A bushing insulates the middle phase's copper conductor where it passes a breaker's earthed tank wall. Positions run outward from the face of the wall's seat, in mm.

- Conductor: 20 round; its flat ends stay bare inside -78 and beyond 215.
- Seat: bore 60 from -15 to 0. An O-ring 62 x 4 lies in its recess, 70.4 across and 3.1 deep.
- Dowel: 8 across, standing out 8, 46 from the axis; above it on one wall, below it on the other.
- Current transformer: bore 59, from -56 to -17.
- Clamp ring: presses with 9 kN at 18, between diameters 102 and 114; its skirt is 116 inside.
- Silicone shed sleeve: from 59 to 215, 68 across at its root, 5 thick there and 4 at its end.
- 75 kV impulse; 500 N vertically at 289.
- SF6 inside, weather outside, -40 to +40 °C.
- 6,000 a year.

Epoxy is gelled under pressure round the conductor, so that no gas gap is left at the copper. In the 60 mm bore, 75 kV puts 75/(10 x ln 3) = 6.8 kV/mm on the rod's surface.

The collar, 114 mm across and 18 mm thick, lies flat on the seat and closes the O-ring's recess. A slide of the mould draws off inward and forms tail, spigot, sealing face and dowel holes, so no mould seam crosses the seal. The tail tapers from 56 to 52 mm, which frees the slide and clears the transformer.

There are two dowel holes, opposite each other. The bushing therefore fits both walls, either way up.

Outside, the neck narrows from 92 to 68 mm and meets the sheds flush. Under them a core tapers from 58 to 36 mm. At its thin end the line load makes 500 x 74 = 37 N m, or 37,000/4,140 = 9 MPa even if the copper carried nothing.

The part in CadQuery (millimetres):

```python
"""Straight bushing. x runs outward from the middle of the tank; the seat's face, the brief's zero, lies at x = 251."""

import math
import cadquery as cq


def polar(radius, angle, centre=(0, 0)):
    return (centre[0] + radius * math.cos(math.radians(angle)), centre[1] + radius * math.sin(math.radians(angle)))


SIDES = (-1, 1)
ORIGIN = (0, 0)
TANK_HALF = 239
ROD_D = 20
KNEE_X = 292
PAD_T = 0.4 * ROD_D
PAD_WIDE = 1.96 * ROD_D
PAD_EDGE = 0.6  # radius
PAD_BLEND = 1.2 * ROD_D  # the run-out that the flattening die leaves
TAIL_X = 175
TAIL_D = 56
SEAT_T = 12
SEAT_BORE = 60
SEAT_DOWEL = (8, 16)  # half of it stands in the seat
SEAT_DOWEL_AT = 46
COLLAR_D = 114
COLLAR_X = TANK_HALF + SEAT_T
COLLAR_T = 18
CUSHION_T = 1
CLAMP_X = COLLAR_X + COLLAR_T + CUSHION_T
NECK_D = 92
CLAMP_T = 6
SLEEVE_LONG = 156
SLEEVE_ROOT = 68
CORE_ROOT = 58
CORE_NOSE = 36
SLEEVE_STRAIGHT = 18  # to the sheds from KNEE_X, where the outer phases' conductors bend
SEAM = (0.8, 0.4)  # width and height of the ridge where the moulds of bushing and sheds part


def quarter_arc(x, centre, radius, k):
    """The k-th quarter of a circle across the bushing's axis."""
    return cq.Edge.makeThreePointArc(*[cq.Vector(x, *polar(radius, 90 * k + a, centre)) for a in (0, 45, 90)])


def pad_blend():
    """The run-out from the round rod to its flat end. Each corner of the flat runs out into a quarter of the round."""
    y, z = PAD_WIDE / 2 - PAD_EDGE, PAD_T / 2 - PAD_EDGE
    quarters = [quarter_arc(TAIL_X + PAD_BLEND, ORIGIN, ROD_D / 2, k) for k in range(4)]
    corners = [quarter_arc(TAIL_X, centre, PAD_EDGE, k)
               for k, centre in enumerate([(y, z), (-y, z), (-y, -z), (y, -z)])]
    sides = [cq.Edge.makeLine(corners[k - 1].endPoint(), corners[k].startPoint()) for k in range(4)]
    skin = [cq.Face.makeRuledSurface(*pair) for pair in zip(quarters, corners)]
    skin += [
        cq.Face.makeFromWires(cq.Wire.makePolygon(
            [quarters[k].startPoint(), corners[k - 1].endPoint(), corners[k].startPoint()], close=True))
        for k in range(4)
    ]
    flat = cq.Face.makeFromWires(cq.Wire.assembleEdges([e for pair in zip(sides, corners) for e in pair]))
    rod_end = cq.Face.makeFromWires(cq.Wire.assembleEdges(quarters))
    return cq.Solid.makeSolid(cq.Shell.makeShell([*skin, flat, rod_end]))


neck = CLAMP_X + CLAMP_T
root = KNEE_X + SLEEVE_STRAIGHT
nose = root + SLEEVE_LONG

# tail, spigot, collar, neck and core
body = (
    cq.Workplane("XY")
    .polyline([
        (TAIL_X + 1, 0),
        (TAIL_X + 1, TAIL_D / 2 - 2),
        (TANK_HALF, TAIL_D / 2),
        (TANK_HALF + 3, SEAT_BORE / 2 - 0.15),
        (COLLAR_X, SEAT_BORE / 2 - 0.15),
        (COLLAR_X, COLLAR_D / 2),
        (COLLAR_X + COLLAR_T, COLLAR_D / 2),
        (COLLAR_X + COLLAR_T, NECK_D / 2),
        (neck, NECK_D / 2),
        (root, SLEEVE_ROOT / 2),
        (root, CORE_ROOT / 2),
        (nose, CORE_NOSE / 2),
        (nose, 0),
    ])
    .close()
    .revolve(360, (0, 0, 0), (1, 0, 0))
)
body = body.faces("<X").edges("%CIRCLE").fillet(3)
body = body.edges("%CIRCLE").edges(cq.selectors.RadiusNthSelector(-1)).fillet(1)
body = (
    body.edges("%CIRCLE")
    .filter(lambda e: abs(e.radius() - NECK_D / 2) < 0.01 and abs(e.Center().x - COLLAR_X - COLLAR_T) < 0.01)
    .fillet(1.5)
)

# mould seam
seam = (
    cq.Workplane("XY")
    .polyline([
        (neck, NECK_D / 2 + SEAM[1]),
        (root, SLEEVE_ROOT / 2 + SEAM[1]),
        (root, -SLEEVE_ROOT / 2 - SEAM[1]),
        (neck, -NECK_D / 2 - SEAM[1]),
    ])
    .close()
    .extrude(SEAM[0] / 2, both=True)
)

dowels = (
    cq.Workplane("YZ", origin=(COLLAR_X, 0, 0))
    .pushPoints([(0, s * SEAT_DOWEL_AT) for s in SIDES])
    .circle((SEAT_DOWEL[0] + 0.3) / 2)
    .extrude(SEAT_DOWEL[1] / 2 + 0.5)
)

# the conductor's room
start = TAIL_X + PAD_BLEND
conductor = (
    cq.Workplane("YZ", origin=(start, 0, 0))
    .circle(ROD_D / 2)
    .extrude(nose + 5 - start)
    .union(cq.Workplane(obj=pad_blend()))
)

result = body.union(seam).cut(dowels).cut(conductor)
```
